Two of these, 30 mm apart, form the bracket that holds half of a drone's folding spray boom on a landing leg; 600 are needed a year, for use in pesticide mist. With y outward from the aircraft's middle and z above the ground, split clamps with M3 screws 14 mm either side of the tube's axis hold a level cross tube (z = 112, clamps at y = 190 and 222) and a leg that passes (259, 112) and leans 21° inward as it rises, clamped 14 mm above and below that point. The boom turns on an 8 mm pin at (290, 122), kept from turning by a 3 mm dowel 8 mm below it, rises outward at 15° onto a saddle with M3 screws at (355, 123.5) and (364, 126), and may be pushed down with 20 N at 608 mm from the pin.

Everything the part joins lies in one plane, so it is a flat plate. The outline wraps round the holes and tapers from the leg to the saddle.

The push gives 20 N x 0.6 m = 12 N m at the leg, or 6 N m for each of the two plates. At the pin the plate is about 40 mm high. In 2 mm sheet, less the holes, that is a section modulus of roughly 520 mm³, so the stress is about 12 MPa. Black phenolic laminate carries this easily, is light and needs no coating against the spray.

It is drilled and routed from sheet, which needs no special tool. The outline's corners are rounded, with 12 or 20 mm radii where it turns gently and 6 mm at the ends.

Ten 3.4 mm holes take the M3 screws. The pin's hole is 8.1 mm, a close fit, because play there shows at the nozzle. A 3.2 mm hole takes the dowel.

The model, in CadQuery:

```python
"""Cheek, drawn flat: x here is the brief's y (outward from the aircraft's middle), y is its z (above the ground), and z runs through the sheet."""

import math
import cadquery as cq

CLEAR = {3: 3.4, 4: 4.5, 5: 5.5}
PLATE = 2
SKID_Y = 295
SLEEVE_OD = 38
SKID_Z = SLEEVE_OD / 2
SPLAY = 21
BOOM_PIVOT = (290, 122)
BOOM_RISE = 15
BOOM_PIN_D = 8
CROSS_Z = 112
CROSS_CLAMPS = (190, 222)
LEG_CLAMP_STEP = 14
CLAMP_SCREW = 14
CHEEK = [(182, 92, 6), (230, 92, 20), (251, 86, 12), (282, 97, 20), (371, 119, 6), (362, 157, 6), (288, 139, 20), (266, 138, 20), (236, 132, 20), (182, 132, 6)]
REST_SCREWS = (63.5, 72.5)
REST_SCREW_Y = 15.5
BOOM_DOWEL = (3, 5)
BOOM_DOWEL_R = 8


def sin(angle):
    return math.sin(math.radians(angle))


def cos(angle):
    return math.cos(math.radians(angle))


def tan(angle):
    return math.tan(math.radians(angle))


def outline(points):
    """A closed outline through corners (x, y, radius)."""
    ends = []
    for before, (x, y, r), after in zip([points[-1], *points], points, [*points[1:], points[0]]):
        here = cq.Vector(x, y)
        back, on = (cq.Vector(*before[:2]) - here).normalized(), (cq.Vector(*after[:2]) - here).normalized()
        half = math.degrees(back.getAngle(on)) / 2
        run = r / tan(half)
        middle = here + (back + on).normalized() * (r / sin(half) - r)
        ends.append((here + back * run, middle, here + on * run))
    start = ends[0][0]
    sketch = cq.Workplane("XY").moveTo(start.x, start.y)
    for i, (a, middle, b) in enumerate(ends):
        if i:
            sketch = sketch.lineTo(a.x, a.y)
        sketch = sketch.threePointArc((middle.x, middle.y), (b.x, b.y))
    return sketch.close()


def place_at(y, z, angle=0):
    """A place in the brief's y-z plane, turned about x."""
    return cq.Location(cq.Vector(0, y, z), cq.Vector(1, 0, 0), angle)


LEG = place_at(SKID_Y, SKID_Z, SPLAY)
BOOM = place_at(*BOOM_PIVOT, BOOM_RISE - 90)
LEG_CROSS = (CROSS_Z - SKID_Z) / cos(SPLAY)
SPLIT_CLAMPS = [place_at(y, CROSS_Z, 90) for y in CROSS_CLAMPS] + [LEG * place_at(0, LEG_CROSS + z) for z in (LEG_CLAMP_STEP, -LEG_CLAMP_STEP)]
CHEEK_HOLES = [(place * place_at(y, 0)).toTuple()[0][1:] for place in SPLIT_CLAMPS for y in (CLAMP_SCREW, -CLAMP_SCREW)] + [(BOOM * place_at(REST_SCREW_Y, z)).toTuple()[0][1:] for z in REST_SCREWS]

result = (
    outline(CHEEK)
    .pushPoints(CHEEK_HOLES)
    .circle(CLEAR[3] / 2)
    .pushPoints([BOOM_PIVOT])
    .circle((BOOM_PIN_D + 0.1) / 2)
    .pushPoints([(BOOM_PIVOT[0], BOOM_PIVOT[1] - BOOM_DOWEL_R)])
    .circle((BOOM_DOWEL[0] + 0.2) / 2)
    .extrude(PLATE)
)
```
